Design the inner end of a hollow tilt shaft for a drone. It plugs into a belt pulley at the aircraft's middle and lets the motor's wires out. z counts outward from the middle; a matching shaft comes from the other side.

- Pulley: bore 12.03 mm, hub end at z = 18.45, hub diameter 16, with 3.1 mm cross holes at z = 14.25 for one M3 screw.
- Ball bearing: bore 12 mm, from z = 18.5 to 23.5. The shaft must slide out through it.
- Shaft tube: 16 mm outside, 14.8 mm inside, starting at z = 52.
- Three wires of 2 mm come down the tube and must leave sideways between z = 30 and 50, through a soft sleeve with 1 mm walls.
- Torque: 4.4 N m, in both directions.
- 80 a year.

A 12 mm journal has to carry 4.4 N m with a hole in its side, so strength decides the material: 7075 bar, turned, with the cross holes drilled in a jig.

The journal is 11.98 mm, so it slides through both bearing and pulley. One M3 screw, tapped through, carries the torque at 4.4/0.012 = 370 N on each side. The stub stays solid for 7.5 mm round it, between two drill points.

Outboard of that an 8.5 mm bore leads the wires to an 8 mm side hole at z = 40, which takes the sleeve. This is the weakest section. Even taken as a long open strip, it sees 3 x 4,360 / (23.0 x 1.74²) = 188 MPa in shear, against about 290 at yield.

A 14.7 mm spigot, 18 mm long, is bonded into the tube up to a 16 mm collar; the glue sees 0.7 MPa. Its bore opens to 12.5 mm, which saves weight and funnels the wires inward.

CAD program (CadQuery, mm):

```python
"""Shaft stub. The inner end of a shaft: it runs in the bearing, plugs into the pulley and lets the wires out. z counts from the aircraft's middle."""

import math
import cadquery as cq

LEAD_IN = 0.3
INNER_D = 16
SPIGOT_D = 14.7
SPIGOT_L = 18
COLLAR_L = 1.5
STUB_D, STUB_BORE, STUB_MOUTH, STUB_Y, ARM_SCREW_Y = 11.98, 8.5, 12.5, (0.5, 52), 14.25
STUB_WEB, DRILL_POINT = (10.5, 18), 118  # the stub stays solid between these two drill points, round its screw
WIRE_HOLE_D = 8
WIRE_HOLE_Y = 40


def turned(points):
    """A round piece from the (diameter, z) points of its half section."""
    return cq.Workplane("XZ").polyline([(d / 2, z) for d, z in points]).close().revolve(360, (0, 0, 0), (0, 1, 0))


STUB_END, STUB_MOUTH_Y = STUB_Y[1] + SPIGOT_L, STUB_Y[1] + 1


def drill_cone(d):
    return d / 2 / math.tan(math.radians(DRILL_POINT / 2))


def spigot_profile():
    """What goes into the inner shaft, and the collar that stops it, as (diameter, depth from the end)."""
    return [(SPIGOT_D - 2 * LEAD_IN, 0), (SPIGOT_D, LEAD_IN), (SPIGOT_D, SPIGOT_L), (INNER_D, SPIGOT_L), (INNER_D, SPIGOT_L + COLLAR_L)]


STUB_JOURNAL = [(STUB_D - 4 * LEAD_IN, 0), (STUB_D, 2 * LEAD_IN), (STUB_D, STUB_Y[1] - COLLAR_L - STUB_Y[0])]

outside = [*((d, STUB_Y[0] + depth) for d, depth in STUB_JOURNAL), *((d, STUB_END - depth) for d, depth in spigot_profile()[::-1])]
mouth = [(STUB_MOUTH, STUB_END), (STUB_MOUTH, STUB_MOUTH_Y + drill_cone(STUB_MOUTH - STUB_BORE)), (STUB_BORE, STUB_MOUTH_Y)]
stub = turned([(0, STUB_WEB[0]), (STUB_BORE, STUB_WEB[0] - drill_cone(STUB_BORE)), (STUB_BORE, STUB_Y[0]), *outside, *mouth, (STUB_BORE, STUB_WEB[1] + drill_cone(STUB_BORE)), (0, STUB_WEB[1])])

arm_screw = cq.Workplane("XZ", origin=(0, 0, ARM_SCREW_Y)).circle(1.5).extrude(STUB_D, both=True)  # tapped through
wire_hole = cq.Workplane("XZ", origin=(0, 0, WIRE_HOLE_Y)).circle(WIRE_HOLE_D / 2).extrude(-STUB_D)  # on the +y side only

result = stub.cut(arm_screw).cut(wire_hole)
```
